- 100 a year, for the base of a benchtop machine; one closes each end.
- Job: ties the ends of two parallel side members together and clamps a 12.7 mm bearing plate against each.
- Datum: the middle of the base's end. The threads are M8, in the members' ends, at x = ±431.8 and z = ±19.05 mm. The bearing plates have 9 mm holes there.
- Each member is 38.1 wide and 76.2 mm high, centred on its threads.
- Room: motor supports start 55 mm above the datum, and the table is 76 mm below it.
- Load: when a drive stalls against its stop, each upper M8 thread pulls with up to 4.8 kN.
- Indoors, dry, with chips.

This is a long tie with a few holes, so it is sawn from 6061-T6 flat bar and drilled. It keeps its mill finish, because no fit depends on its faces.

The bar is 901.7 long and 76.2 high, which matches the outside of the two members and covers their ends. That puts 19 mm of metal beyond the outer hole centres, and the top stays 17 mm below the motor supports.

The thickness is 9.5 mm. A 14 mm button head over a 9 mm hole bears on 90 mm², so 4.8 kN presses with 53 MPa, well below the alloy's yield. The 9 mm holes leave 1 mm for setting the members' spacing.

Four more 9 mm holes, at x = ±403, are spare.

CAD program (build123d, mm):

```python
"""End bar, drawn lying flat: y is the brief's z, and the face on z = 0 goes against the bearing plates."""

from build123d import *

MODULE = 38.1
BAR = 9.5
CLEAR = {3: 3.4, 4: 4.5, 5: 5.5, 6: 6.6, 8: 9, 12: 12.5}
SIDE_X = 431.8
BASE_W = 2 * SIDE_X + MODULE
SPARE_HOLE_X = 403
X, Y, Z = Vector(1, 0, 0), Vector(0, 1, 0), Vector(0, 0, 1)
ON_BASE = (Align.CENTER, Align.CENTER, Align.MIN)


def at(x=0, y=0, z=0, up=Z, along=None):
    """A place whose z axis is up and whose x axis is along."""
    return Plane((x, y, z), x_dir=along or (Y if abs(up.X) > 0.9 else X), z_dir=up).location


def grid(dx, dy, nx, ny):
    return [((i - (nx - 1) / 2) * dx, (j - (ny - 1) / 2) * dy) for i in range(nx) for j in range(ny)]


def level(z, points, up=Z):
    return [at(x, y, z, up) for x, y in points]


def drilled(d, places, depth=None):
    with Locations(*places):
        Hole(d / 2, depth)


with BuildPart() as bar:
    Box(BASE_W, 2 * MODULE, BAR, align=ON_BASE)
    drilled(CLEAR[8], level(BAR, grid(2 * SIDE_X, MODULE, 2, 2) + grid(2 * SPARE_HOLE_X, MODULE, 2, 2)))

result = bar.part
```
